A folding mast on an aircraft must stand without play in flight, yet fold by hand in seconds. This sliding part locks it. All heights are from the mast's pivot pin.

- The mast is a 6 mm round rod.
- It pivots in a slotted post, 12 mm in diameter. From 1.5 mm up, the post tapers by 7° a side; it ends in a rounded top at 9 mm.
- A spring, 7.8 mm in outside diameter, pushes the part down with about 2 N. It is 18 mm long when locked, and its upper end is held at 42.5 mm.
- Locked, the part must leave the pin free. Lifted, it must clear the post entirely.
- Fingers must be able to grip and lift it.
- Vibration, outdoor use; 120 a year.

A plain sleeve over the post would need clearance, and the mast would rattle. A matching 7° cone takes up the play at the post under the spring's light push. But for one cross hole everything is round, so the collar is turned from 6061 aluminium, with guide and cone cut in one chucking to keep them in line.

Locked, its mouth sits 2.5 mm above the pin's axis. The cone is 8 mm deep, which clears the post's top by 1.5 mm, so the taper seats first. Above it, 14 mm of bore at 6.03 mm guides the collar on the rod. That clearance of 0.03 mm alone would let the mast rock by up to 0.12° each way, or 0.2 mm at the rod's top, 111 mm up, and miss the need for no play. So a tapped M3 hole runs through the wall at the middle of the guide, 15 mm above the mouth, where the wall is 3.9 mm thick. It takes an M3 x 6 thumb screw with a nylon tip, on the side away from the fold. Tightened once the cone has seated, the screw presses the rod against the bore and takes up the play; half a turn frees it for folding. Shaken sideways at 1 g, the 0.07 kg at the mast's top, some 100 mm above the screw, tips the rod with 0.07 N m. Over half the guide, 7 mm, that takes 10 N to hold, and fingers tighten such a screw to over 50 N.

An 8.6 mm recess holds the spring. The collar is 31 mm long, which leaves 9 mm up to the spring's stop; lifted that far, it clears the post by 2.5 mm. Outside it narrows upwards from 15 to 11 mm. The lower rim stands 1.5 mm out from the post, so fingers can lift it from below.

With only 2 N to seat the cone, and a thumb screw that could shake loose, the lock needs a vibration test.

CAD program (OpenSCAD, mm):

```openscad
// Mast collar. The spring presses its cone onto the post's, which takes up the play between them; a long reamed bore guides it on the rod,
// and a thumb screw takes up the play there.
// z = 0 at its mouth, which is 2.5 mm above the pin's axis when locked.

$fn = 96;
eps = 0.01;

LEAD_IN = 0.5;
POST_D = 12;
MAST_PIN_Z = 23;
CONE_Z = 24.5;
CONE_ANGLE = 7;
ROD_D = 6;
LOCK_D = 15;
LOCK_L = 31;
LOCK_NECK_D = 11;
LOCK_TAPER = [12, 22];
LOCK_SEAT = 8;
LOCK_GUIDE = 14;
LOCK_SPRING_D = 8.6;
LOCK_PLAY = 0.03;
LOCK_LOW = 2.5;  // the locked collar leaves the pin free

// The radius of the post's cone, at a height above the underside of the post's foot; the pin lies at MAST_PIN_Z.
function cone_r(z) = POST_D / 2 - (z - CONE_Z) * tan(CONE_ANGLE);

LOCK_MOUTH_R = cone_r(MAST_PIN_Z + LOCK_LOW);
LOCK_CONE = [
    [LOCK_MOUTH_R + LEAD_IN, 0],
    [cone_r(MAST_PIN_Z + LOCK_LOW + LEAD_IN), LEAD_IN],
    [cone_r(MAST_PIN_Z + LOCK_LOW + LOCK_SEAT), LOCK_SEAT]
];
LOCK_OUTSIDE = [
    [LOCK_NECK_D / 2, LOCK_L],
    [LOCK_NECK_D / 2, LOCK_TAPER[1]],
    [LOCK_D / 2, LOCK_TAPER[0]]
];
// M3 for the nylon-tipped thumb screw, through one wall at the middle of the guide, on the side away from the fold
LOCK_TAP_D = 3;
LOCK_TAP_DEPTH = LOCK_D / 2 - 2;

module collar() {
    difference() {
        rotate_extrude()
            polygon(concat(LOCK_CONE, [[0, LOCK_SEAT], [0, LOCK_L]], LOCK_OUTSIDE, [[LOCK_D / 2, 0]]));

        // rod
        translate([0, 0, -eps])
            cylinder(d = ROD_D + LOCK_PLAY, h = LOCK_L + 2 * eps);

        // spring
        translate([0, 0, LOCK_SEAT + LOCK_GUIDE])
            cylinder(d = LOCK_SPRING_D, h = LOCK_L - LOCK_SEAT - LOCK_GUIDE + eps);

        // thumb screw
        translate([0, LOCK_D / 2 + eps, LOCK_SEAT + LOCK_GUIDE / 2])
            rotate([90, 0, 0])
                cylinder(d = LOCK_TAP_D, h = LOCK_TAP_DEPTH + eps);
    }
}

collar();
```
